Design the rod that carries an air piston's force to a guided tool. Positions run from the tool end.

- Tool: M6 x 1 male thread, 16 mm long, with a way to hold the rod against a spanner.
- Bush: 6 mm bore, 10 long, its middle 44 mm from the tip with the rod in and 164 mm with it out. The rod enters from the front, piston end first, through a lip seal.
- Piston: its front half, bore 4 mm, bears on a shoulder at 180.2 mm. Past that shoulder, a gland 5.5 mm across for a 4 x 1 O-ring lies at 2.4 to 4 mm, and the rear half's M4 x 0.7 thread, which clamps with 0.9 kN, at 5 to 12.5 mm.

Loads: 201 N push, 0.65 kN pull or push when stopping, 10 N sideways at the tip. Speed 500 mm/s, up to 100 °C. 800 a year.

The side load governs the diameter. At 164 mm, 10 N gives 1,640 N mm, or 79 MPa in a 5.97 mm rod. Push is no problem: even with a free tip the rod buckles at about 1 kN. It is turned from 303 stainless and its running face ground centreless, leaving 0.03 mm in the bush.

The piston end enters the seal first, so it has a cone down to 5.6 mm that opens the lips. The M6 thread and the 5 mm flats behind it never pass the seal.

Past the shoulder a pilot of 3.97 mm, 4.2 long, centres the piston and gives the O-ring a smooth seat. The M4 crests are held to 3.96 mm so that the piston's 4 mm bore slides over them. The thread relief is the weakest section: 0.9 kN on 3.1 mm gives 119 MPa. The clamping exceeds the 0.65 kN of the stop, so the joint stays closed and the stud feels only part of that pull.

The part in CadQuery (millimetres):

```python
"""Piston rod. z = 0 is the threaded tip."""

import cadquery as cq

STROKE = 120
GAP = 137  # clear between the cylinder's front and rear blocks
LEAD_IN = 0.3
SEAT_DEPTH = 5
FRONT_L = 25
SPIGOT_L = 3.4
FLANGE_T = 0.8
ROD_D = 5.97  # runs in a bush of 6
ROD_OUT = 34
ROD_THREAD = 6
ROD_THREAD_L = 16
CREST_UNDER = 0.04  # the crests of both threads lie within 6g, under the rod and under the pilot
RELIEF_D, RELIEF_L = 4.5, 2
FLATS, ROD_FLATS_L = 5, 4
TIP_CHAMFER = 0.7
ROD_LEAD_D, ROD_LEAD_L = 5.6, 0.7  # the rod goes in from the front, stud first, and this cone opens the seal's lips
STUD = 4
STUD_L = 11.4
STUD_CHAMFER = 0.5
PILOT_D, PILOT_L = 3.97, 4.2  # centres the piston
STUD_RELIEF_D, STUD_RELIEF_L = 3.1, 1.4
FACE_L = 1.2
LAND_L = 1
CUP_GROOVE_L = 2.8
GUIDE_ROOM = 4.6
RING_L = SPIGOT_L + FLANGE_T
RING_IN = SEAT_DEPTH - RING_L  # the rings that carry the piston's buffers lie so far inside the blocks' inner faces
ROD_CREST, STUD_CREST = ROD_THREAD - CREST_UNDER, STUD - CREST_UNDER
HALF_L = FACE_L + CUP_GROOVE_L + LAND_L
PISTON_L = 2 * HALF_L + GUIDE_ROOM
BUFFER_OUT = (GAP + 2 * RING_IN - STROKE - PISTON_L) / 2
PISTON_AT = FRONT_L - RING_IN + BUFFER_OUT + STROKE
SHOULDER_AT = ROD_OUT + PISTON_AT
ROD_L = SHOULDER_AT + STUD_L


def half_section(points):
    """A sketch of (diameter, z) points, to be revolved about z."""
    return cq.Workplane("XZ").polyline([(d / 2, z) for d, z in points]).close()


relief, stud_relief = ROD_THREAD_L - RELIEF_L, SHOULDER_AT + PILOT_L
rod = half_section([
    (0, 0), (ROD_CREST - 2 * TIP_CHAMFER, 0), (ROD_CREST, TIP_CHAMFER), (ROD_CREST, relief - (ROD_CREST - RELIEF_D) / 2),
    (RELIEF_D, relief), (RELIEF_D, ROD_THREAD_L), (ROD_D - 2 * LEAD_IN, ROD_THREAD_L), (ROD_D, ROD_THREAD_L + LEAD_IN),
    (ROD_D, SHOULDER_AT - ROD_LEAD_L), (ROD_LEAD_D, SHOULDER_AT), (PILOT_D, SHOULDER_AT), (PILOT_D, stud_relief),
    (STUD_RELIEF_D, stud_relief), (STUD_RELIEF_D, stud_relief + STUD_RELIEF_L), (STUD_CREST, stud_relief + STUD_RELIEF_L),
    (STUD_CREST, ROD_L - STUD_CHAMFER), (STUD_CREST - 2 * STUD_CHAMFER, ROD_L), (0, ROD_L),
]).revolve(360, (0, 0, 0), (0, 1, 0))

# wrench flats
flats = (
    cq.Workplane("XY", origin=(0, 0, ROD_THREAD_L))
    .rarray(FLATS + ROD_D, 1, 2, 1)
    .box(ROD_D, ROD_D, ROD_FLATS_L, centered=(True, True, False))
)

result = rod.cut(flats)
```
